We need the floor, front and roof of a gas-tight anaerobic chamber, 100 a year. Measure y back from the lower front corner, taken sharp, and x from the chamber's middle.

- Outside: 515 mm high, 620 mm deep, front leaning back 6 degrees.
- End walls close it at x = ±400. A back wall stands flush with the rear, and a bulkhead has its front face at y = 516.
- A flange with a 750 x 402 mm opening for instruments sits on the front, centred 255 mm up the slope.
- The roof takes six M12 x 1.5 fittings with 8 mm threads: at y = 562, x = 0, ±40 and ±80, and at y = 455, x = 0.
- A lamp hangs at y = 280, with a 9.4 mm stem at x = 0 and M4 screws at x = ±95.

Gas inside is at 37 °C and peaks at 1.3 kPa. We have no moulds, and bend sheet only along straight lines.

Three faces have to hold gas, and the shop can make straight bends. So one 12 mm acrylic sheet is laser-cut flat and bent hot along two lines. The two long front corners then have no joint that could leak. Their inside radius is 12 mm, one sheet thickness.

The roof spans 451 mm from the front to the bulkhead. As a simple strip at 1.3 kPa it sees 6 x (0.0013 x 451² / 8) / 12² = 1.4 MPa, before the small holes in it, which is little for acrylic. The thickness also takes the full 8 mm of the fittings' threads.

The front opening is 750 x 402 mm with 8 mm corner radii. It starts 27 mm above the end of the lower bend, so all but the flange's lowest 8 mm has a flat seat there.

The roof holes are drilled in a jig after bending. Cut in the flat sheet, they would shift with any error in the bend allowance.

The model, in CadQuery:

```python
"""Shell. The lower front corner, taken sharp, lies at y = 0 and z = 5."""

from math import cos, radians, sin, tan
import cadquery as cq

SIDES = -1, 1
DEPTH = 620
FOOT, ROOF, LEAN = 5, 520, 6
SHELL = 12
NOSE = 24
ROOM = 800
M4_FREE = 4.5
M12 = 12
FRONT_V = 255
MOUTH = (750, 402)
ROW_Y, GLANDS, OXYGEN_X, CUT_OUT = 562, (-80, -40, 0, 40), 80, (0, 455)
ROOF_PORTS = [(x, ROW_Y) for x in (*GLANDS, OXYGEN_X)] + [CUT_OUT]
LAMP_Y, LAMP_STEM, LAMP_SCREW = 280, 10, 95
OUT = 0, -cos(radians(LEAN)), sin(radians(LEAN))
FRONT = cq.Plane((0, 0, FOOT), (1, 0, 0), OUT)


def front_y(z, inset=0):
    return (z - FOOT) * tan(radians(LEAN)) + inset / cos(radians(LEAN))


def section(inset=0):
    """A chamber seen from its end, drawn out to the width of the room."""
    low, high = FOOT + inset, ROOF - inset
    return (
        cq.Workplane("YZ")
        .polyline([(front_y(low, inset), low), (DEPTH, low), (DEPTH, high), (front_y(high, inset), high)])
        .close()
        .extrude(ROOM / 2, both=True)
        .edges("|X")
        .edges("not >Y")
        .fillet(NOSE - inset)
    )


mouth = (
    cq.Workplane(FRONT)
    .center(0, FRONT_V)
    .placeSketch(cq.Sketch().rect(*MOUTH).vertices().fillet(8))
    .extrude(-SHELL)
)

shell = (
    section()
    .cut(section(SHELL))
    .cut(mouth)
    .copyWorkplane(cq.Workplane("XY", origin=(0, 0, ROOF)))
    .pushPoints(ROOF_PORTS)
    .hole(M12, SHELL)
    .pushPoints([(0, LAMP_Y)])
    .hole(LAMP_STEM, SHELL)
    .pushPoints([(s * LAMP_SCREW, LAMP_Y) for s in SIDES])
    .hole(M4_FREE, SHELL)
)

result = shell
```
